Two pieces form the upright walls of a UV-C air chamber in a robot's tower. Datum: the deck below and the chamber's axis.

- The roof lies 351.5 mm above the deck. Rivets in the deck and M4 screws in the roof stand at (±109, ±38).
- Baffle plates of 160 × 150 mm lie inside and need 17 mm of air all round.
- Uprights, 20 mm square, begin at x ±117, centred on y ±70.
- Each side wall carries two lamp boards, 19 × 148 mm, upright at y ±25, centred 191.5 mm high. They send 12 W through the wall to a heat sink outside.
- Front and rear walls each carry a plate on a 120 × 70 mm pattern, centred 132.5 mm high.
- A fan plug passes the rear wall through a 14 mm hole.
- Each side and end wall is lined inside with 1 mm PTFE, 260 mm high and centred 194.5 mm high, on six 3.2 mm rivets.
- No light may escape at the seams.
- The roof may be pushed sideways with 100 N.
- 400 a year.

Front and rear need the same pattern and both sides the same lamps, so I make one piece that serves twice. It forms one side and one end; a second copy, turned by 180°, closes the box. The fan's hole is then on both ends, and the spare one is plugged.

It is 1.5 mm 5052 aluminium, laser-cut and bent. UV-C doesn't harm it, and the wall adds only about 0.02 K between the lamps and their sink.

The box measures 200 × 190 mm outside, which leaves 17.5 mm between the liners and the baffles. Each piece ends in a 20 mm lap inside the other, so light has no straight way out at the seam. Three rivets close each lap; a 100 N push loads each with about 30 N.

The side wall has a flange at top and bottom, 100 mm wide and reaching x 116. It passes between the uprights. The lower one is riveted; the upper one has clinch nuts, so the roof can come off.

The bare box would leak UV-C in two places: each flange has a relief of 2 × 5 mm at both ends, and each 11 mm hole for a lamp's plug reaches 1 mm past the edge of its board. I therefore have both filled from outside with black neutral-cure silicone, once the deck, the roof and the leads are in place: each relief together with the open end of the flange's bend, and each plug hole round its lead. Tape over the reliefs, on the inside, would let light pass behind it, under the bend. The silicone must cure before the lamps are lit. Whoever lifts the roof or unplugs a lamp has to cut it, and renew it afterwards.

The model, in CadQuery:

```python
"""Chamber half. One side and the front of the UV chamber; the second copy, turned about, closes it."""

import cadquery as cq

SHEET = 1.5  # aluminium sheet
BEND_R = 2  # inside radius on the brake
CLEAR = {2: 2.6, 3: 3.4, 4: 4.5, 5: 5.5, 6: 6.6, 8: 9}  # clearance holes, ISO 273
CLINCH_HOLE = {3: 4.2, 4: 5.4}
RIVET_HOLE = 3.3
CELL_PITCH = 9.5
FAN_DECK_Z = 437
CHAMBER_Z = FAN_DECK_Z + SHEET
ROOF_Z = 790
CHAMBER_X, CHAMBER_Y, CHAMBER_FLANGE, CHAMBER_LAP = 100, 95, 116, 20
CHAMBER_TAB = 100
LINER_Z = 633
SIDE_RIVETS = (-62, 72)
END_RIVETS = (-78, 78)
RIVET_ROWS = (-120, 0, 120)
FLANGE_HOLES, LAP_RIVETS = (109, 38), (84, (30, 176, 322))
LAMP_Y, LAMP_Z = 25, 630
FAN_LEAD, FAN_LEAD_HOLE = (30, 475), 14
TOWER_HOLES = (120, 70)
PANEL_Z = 571
STRIP_SCREWS = 141
LED_PLUG = (5, CELL_PITCH / 2)
PLUG_HOLE = 11
SIDES = (1, -1)

LED_BOARD_HOLES = [(i * LAMP_Y, LAMP_Z - CHAMBER_Z + j * STRIP_SCREWS / 2) for i in SIDES for j in SIDES]
LED_PLUG_HOLES = [(side * LAMP_Y - LED_PLUG[0], LAMP_Z - CHAMBER_Z + LED_PLUG[1]) for side in SIDES]
CHAMBER_H = ROOF_Z - CHAMBER_Z
CHAMBER_HOLES = [(FLANGE_HOLES[0], side * FLANGE_HOLES[1]) for side in SIDES]
PANEL_HOLES = [
    (i * TOWER_HOLES[0] / 2, PANEL_Z - CHAMBER_Z + j * TOWER_HOLES[1] / 2) for i in SIDES for j in SIDES
]  # its four standoffs
FAN_LEAD_SPOT = (-FAN_LEAD[0], FAN_LEAD[1] - CHAMBER_Z)
SIDE_LINER_HOLES = [(-y, LINER_Z - CHAMBER_Z + row) for y in SIDE_RIVETS for row in RIVET_ROWS]
END_LINER_HOLES = [(x, LINER_Z - CHAMBER_Z + row) for x in END_RIVETS for row in RIVET_ROWS]


def side_holes(points, d, x=CHAMBER_X):
    """Cutters through a wall that faces along x, at (y, z)."""
    return cq.Workplane("YZ", origin=(x, 0, 0)).pushPoints(points).circle(d / 2).extrude(2 * SHEET, both=True)


def front_holes(points, d):
    """Cutters through the front wall, at (x, z)."""
    return (
        cq.Workplane("XZ", origin=(0, -CHAMBER_Y, 0)).pushPoints(points).circle(d / 2).extrude(2 * SHEET, both=True)
    )


notch = BEND_R + 2 * SHEET
lap_x = SHEET - CHAMBER_X  # outside of the lap

half = (
    cq.Workplane("XY")
    .polyline([
        (CHAMBER_X, CHAMBER_Y - 3),
        (CHAMBER_X, -CHAMBER_Y),
        (lap_x, -CHAMBER_Y),
        (lap_x, CHAMBER_LAP - CHAMBER_Y),
        (lap_x + SHEET, CHAMBER_LAP - CHAMBER_Y),
        (lap_x + SHEET, SHEET - CHAMBER_Y),
        (CHAMBER_X - SHEET, SHEET - CHAMBER_Y),
        (CHAMBER_X - SHEET, CHAMBER_Y - 3),
    ])
    .close()
    .extrude(CHAMBER_H)
    .edges("|Z").edges(">>Y[1]").fillet(BEND_R)
    .edges("|Z").edges("<Y").fillet(BEND_R + SHEET)
)

# a flange at each end, between reliefs that are filled with black silicone
flange = (
    cq.Workplane("XZ")
    .polyline([
        (CHAMBER_X - SHEET, notch),
        (CHAMBER_X - SHEET, 0),
        (CHAMBER_FLANGE, 0),
        (CHAMBER_FLANGE, SHEET),
        (CHAMBER_X, SHEET),
        (CHAMBER_X, notch),
    ])
    .close()
    .extrude(CHAMBER_TAB / 2, both=True)
    .edges(cq.selectors.NearestToPointSelector((CHAMBER_X, 0, SHEET))).fillet(BEND_R)
    .edges(cq.selectors.NearestToPointSelector((CHAMBER_X - SHEET, 0, 0))).fillet(BEND_R + SHEET)
)
for end in (0, CHAMBER_H):
    half = half.cut(
        cq.Workplane("XY", origin=(CHAMBER_X - SHEET / 2, 0, end)).box(2 * SHEET, CHAMBER_TAB + 4, 2 * notch)
    )
half = half.union(flange).union(flange.mirror("XY", (0, 0, CHAMBER_H / 2)))

# riveted to the fan deck, screwed to the roof
for end, d in ((0, RIVET_HOLE), (CHAMBER_H, CLINCH_HOLE[4])):
    half = half.cut(
        cq.Workplane("XY", origin=(0, 0, end)).pushPoints(CHAMBER_HOLES).circle(d / 2).extrude(2 * SHEET, both=True)
    )

for side, x in zip(SIDES, (CHAMBER_X, lap_x)):
    half = half.cut(side_holes([(side * LAP_RIVETS[0], z) for z in LAP_RIVETS[1]], RIVET_HOLE, x))

half = half.cut(side_holes(SIDE_LINER_HOLES, RIVET_HOLE))
half = half.cut(front_holes(END_LINER_HOLES, RIVET_HOLE))

half = half.cut(side_holes(LED_BOARD_HOLES, CLEAR[2]))
half = half.cut(side_holes(LED_PLUG_HOLES, PLUG_HOLE))  # filled with black silicone, round the lead

half = half.cut(front_holes(PANEL_HOLES, CLINCH_HOLE[3]))
half = half.cut(front_holes([FAN_LEAD_SPOT], FAN_LEAD_HOLE))  # passes the fan's plug, and takes a slit grommet

result = half
```
